Powder and wash water must not get past a curved door on a 140 mm food tube. The door's inner face has a radius of 72 mm, so 2 mm stay between it and the tube when it is shut; it spans 104 degrees and is 94 mm long, with 6 mm corners. The window it covers is 78 mm long and 96 mm wide, straight across, with 10 mm corners, and a plug on the door, 75 mm long and 84 degrees wide, enters it. The seal stays on the door when that comes off, and the clamp gives about 200 N. Each of the 100 doors a year takes one.

A solid rubber ring would need far more than 200 N to follow a rolled door and a welded tube. Closed-cell EPDM sponge of a food grade gives way easily and doesn't soak up water.

The sponge is 3 mm thick and is squeezed to 2 mm, a third of its thickness, which takes up uneven rolling. Its area is about 3,400 mm², so the clamp's 200 N gives 0.06 MPa.

The outline follows the door's edge. The opening is 80 mm long and 88 degrees wide, about 1 mm outside the window all round, so the sponge stays out of the goods and clear of the plug. That leaves bands 7 mm wide at the ends and nearly 10 mm at the sides, easy to cut and to glue. It is cut flat from sheet and bent into the door.

The part in CadQuery (millimetres):

```python
"""Door gasket."""

import cadquery as cq

STRIP = 3
TUBE_R = 70
CORNER = 6
WINDOW_R = 10
DRAIN_L = 78
DOOR_LAP, DOOR_SEAL, DOOR_GAP = 8, 3, 2  # sponge, squeezed 33%
DOOR_SHELL = (TUBE_R + DOOR_GAP, STRIP, 104, DRAIN_L + 2 * DOOR_LAP, CORNER)
GASKET_SHELL = (TUBE_R + DOOR_GAP - DOOR_SEAL, DOOR_SEAL, *DOOR_SHELL[2:])
GASKET_HOLE = (88, DRAIN_L + 2, WINDOW_R)


def rolled(r, t, arc, length, corner):
    """Sheet rolled about Z, with its middle on -Y."""
    return (
        cq.Workplane("XZ")
        .center(r + t / 2, 0)
        .rect(t, length)
        .revolve(arc, (-r - t / 2, 0, 0), (-r - t / 2, 1, 0))
        .edges("%LINE and (not |Z)")
        .fillet(corner)
        .rotate((0, 0, 0), (0, 0, 1), -90 - arc / 2)
    )


gasket = rolled(*GASKET_SHELL).cut(
    rolled(GASKET_SHELL[0] - 1, DOOR_SEAL + 2, *GASKET_HOLE)
)

result = gasket
```
